- Lower half of a battery pack's case; the pack slides lengthwise into a quadcopter.
- Datum: centreline x = 0, pack front y = 0, pack's underside z = 0.
- Cell: pouch 20 x 51.5 x 9 mm, 20 g, taped in. It swells with age and must not meet sharp edges.
- Socket at the front: body 8 wide, z 5.6 to 10.6, its rear at y 5.1. A nose 6.4 wide comes level with the pack's front. Each insertion pushes it back.
- Tunnel: side guides 23.1 apart; two rails at x ±9 to ±9.7 carry the pack; roof at z 11.9.
- A flat lid closes the case at z 10.6.
- The rear end fits into a cap, which stops it at y 60.5.
- Owners insert it by feel, and drop it from 1 m.
- Make 200,000 a year.

Between a 20 mm cell and guides 23.1 mm apart there is 1.55 mm a side for wall and play. The tray takes 22.6 mm at its rim, which leaves 0.25 mm a side to slide, and its walls are 0.9 mm. It is an open box, injection moulded in ABS.

- **Depth.** 9.7 mm inside, so a 9 mm cell has 0.7 mm to swell.
- **Nose.** Front corners are bevelled by 2 mm and lead the pack between the guides.
- **Corners.** 0.5 mm radii inside and 1.4 outside keep the wall even and spare the pouch.
- **Socket.** It drops into a notch in the front wall. Two posts carry it from below, and two stops behind it take the push of the plug. The notch's sides lean 3°, since the mould's halves close on each other there.

The plastic enters at the rear of one side, where the cap covers the mark and no guide rubs on it. This is the long way to fill a thin wall: 58 mm along and 42 mm round the section make about 72 mm to the far front corner, or 80 times the wall. ABS reaches that far if it is injected fast.

CAD program (CadQuery, mm):

```python
"""Battery tray. The origin lies 24 behind the pack's front and 12.9 above its underside; y runs to the rear."""

import math
import cadquery as cq

WALL = 1.0
RIB = 1.0
RIB_DRAFT = 0.6
PLAY = 0.1
SHUT_OFF = 3  # the lean of an opening's edges, where the mould's halves shut on each other
CORNER_R = 0.5
PACK_W = 22.6
PACK_FRONT = -24
PACK_REAR = 36.5
PACK_FLOOR = -12.9
PACK_TOP = -1.3
PACK_WALL = 0.9
TRAY_TOP = PACK_TOP - WALL
PACK_NOSE = 2
PACK_R = CORNER_R + PACK_WALL
PLUG_W = 8
JACK_H = 5
JACK_L = 5.1
JACK_NOSE = 6.4


def slope(degrees):
    return math.tan(math.radians(degrees))


def block(x0, x1, y0, y1, free, root, draft=RIB_DRAFT):
    """A rib or pad with these sizes at its free end, and thicker toward its root."""
    (x0, x1), (y0, y1) = sorted((x0, x1)), sorted((y0, y1))
    return cq.Solid.makeLoft([cq.Wire.makePolygon([(x0 - e, y0 - e, z), (x1 + e, y0 - e, z), (x1 + e, y1 + e, z), (x0 - e, y1 + e, z)], close=True)
                              for z, e in ((free, 0), (root, abs(root - free) * slope(draft)))], True)


def pack_plan(inset=0.0):
    """The pack's outline, with its bevelled nose."""
    x, front, bevel = PACK_W / 2 - inset, PACK_FRONT + inset, PACK_NOSE - inset * (1 - slope(22.5))
    right = [(x - bevel, front), (x, front + bevel), (x, PACK_REAR - inset)]
    return right + [(-a, b) for a, b in right[::-1]]


def tray_body(wall=0.0):
    floor = PACK_FLOOR + wall
    return cq.Solid.makeLoft([cq.Wire.makePolygon([(x, y, z) for x, y in pack_plan(wall + (TRAY_TOP - z) * slope(0.8))], close=True)
                              for z in (floor, TRAY_TOP)], True)


def socket_notch():
    return block(-JACK_NOSE / 2 - 0.05, JACK_NOSE / 2 + 0.05, PACK_FRONT - 1, PACK_FRONT + PACK_WALL + 0.2, TRAY_TOP - JACK_H, TRAY_TOP + 1, SHUT_OFF)


floor, back = PACK_FLOOR + PACK_WALL, PACK_FRONT + JACK_L
tray = cq.Workplane(obj=tray_body()).edges("not >Z").fillet(PACK_R).cut(tray_body(PACK_WALL))
for side in (1, -1):  # shelf and back stops of the socket
    tray = tray.union(block(side * (PLUG_W / 2 - RIB), side * PLUG_W / 2, PACK_FRONT + 0.6, back + 0.5, TRAY_TOP - JACK_H, floor))
    tray = tray.union(block(side * 2.3, side * (PACK_W / 2 - 0.6), back + 0.05, back + 0.05 + RIB, TRAY_TOP - 1.5, floor))

# the edges within the cavity, less its rim and the free ends of the back stops
inner_x = PACK_W / 2 - PACK_WALL + PLAY
cavity = cq.selectors.BoxSelector(
    (-inner_x, PACK_FRONT + PACK_WALL - PLAY, floor - PLAY),
    (inner_x, PACK_REAR - PACK_WALL + PLAY, TRAY_TOP + PLAY),
    boundingbox=True,
)
tray = (
    tray.edges(cavity)
    .filter(lambda e: e.Center().z < TRAY_TOP - PLAY)
    .filter(lambda e: e.Center().z < floor + 4 or abs(e.Center().x) > PLUG_W)
    .fillet(CORNER_R)  # all but the socket's seat
)

result = tray.cut(socket_notch())
```
